Needed: 4,000 a year, four to a robot, one in each ear of two iron forks. The part carries a 39.98 mm shaft in the ear's 50 mm bore, and pushes the inner ring of a tapered bearing to its setting. Measured inward from the ear's outer face, a shim pack fills the first 1 mm, under a 64 mm retainer screwed to the shaft's end, the ear ends at 22 mm, a lip seal for a 50 mm shaft lies from 25 to 32, and the bearing ring, bored 40 mm, begins at 33. Up to 17.2 kN passes from shaft to ear. The joint may not work loose under reversing load, yet the part has to come out through the ear when the bearing is renewed.

Three jobs lie along one bush: holding in the ear, running under the seal and pressing on the bearing. The bush is 32 mm long, from the shims to the bearing's ring.

Its outer 22 mm measures 50.02 mm and is pressed into the ear, so that reversing loads don't knock. The inner 10 mm is 50.00 mm: it slips through the ear's bore first, and is the seal's running surface. The bore of 40.02 mm closes by about 0.01 mm in the ear and leaves the shaft some 0.03 mm of play, so that it can be drawn without a press.

A groove of 44 mm diameter, 4 mm wide, lies 4 mm inside the outer end, where a puller can grip it. About 17 mm of bore remains within the ear, and 17.2 kN gives 25 MPa on it. I turn it from 42CrMo4, which keeps the seal's track and the pressed surface from scoring.

The part in FreeCAD (millimetres):

```python
"""Rod sleeve. z = 0 is the end on the bearing's ring, 33 mm inward from the ear's outer face; z runs outward, to the shims at 32."""

import FreeCAD as App
import Part
from FreeCAD import Vector

ROD_HALF = 29
ROD_FORK_OUT = 54
B32008_BORE = 40
SEAL_W = 7
SHIM_T = 1
SLEEVE_PLAY = 0.02
LIGHT_PRESS = 0.02
SLEEVE_D = 50


def turned(profile):
    """A solid of revolution about z from corners (radius, z)."""
    points = [Vector(r, 0, z) for r, z in profile]
    face = Part.Face(Part.makePolygon(points + points[:1]))
    return face.revolve(Vector(0, 0, 0), Vector(0, 0, 1), 360)


CONE_SUNK = SEAL_W + 1


def pivot_sleeve(half, seat, press=LIGHT_PRESS, play=SLEEVE_PLAY, edge=0.5):
    """It is pressed home through a shim pack, which sets the preload, and the retainer keeps it there; the groove in its bore takes a puller."""
    length = seat - half + CONE_SUNK - SHIM_T
    step = CONE_SUNK + 2
    free = SLEEVE_D / 2
    pressed = (SLEEVE_D + press) / 2
    bore = (B32008_BORE + play) / 2
    groove = (B32008_BORE + 4) / 2
    outside = [
        (free - edge, 0),
        (free, edge),
        (free, step),
        (pressed, step),
        (pressed, length - edge),
        (pressed - edge, length),
    ]
    inside = [
        (bore + edge, 0),
        (bore, edge),
        (bore, length - 8),
        (groove, length - 8),
        (groove, length - 4),
        (bore, length - 4),
        (bore, length - edge),
        (bore + edge, length),
    ]
    return turned(outside + inside[::-1])


result = pivot_sleeve(ROD_HALF, ROD_FORK_OUT)
Part.show(result)
```
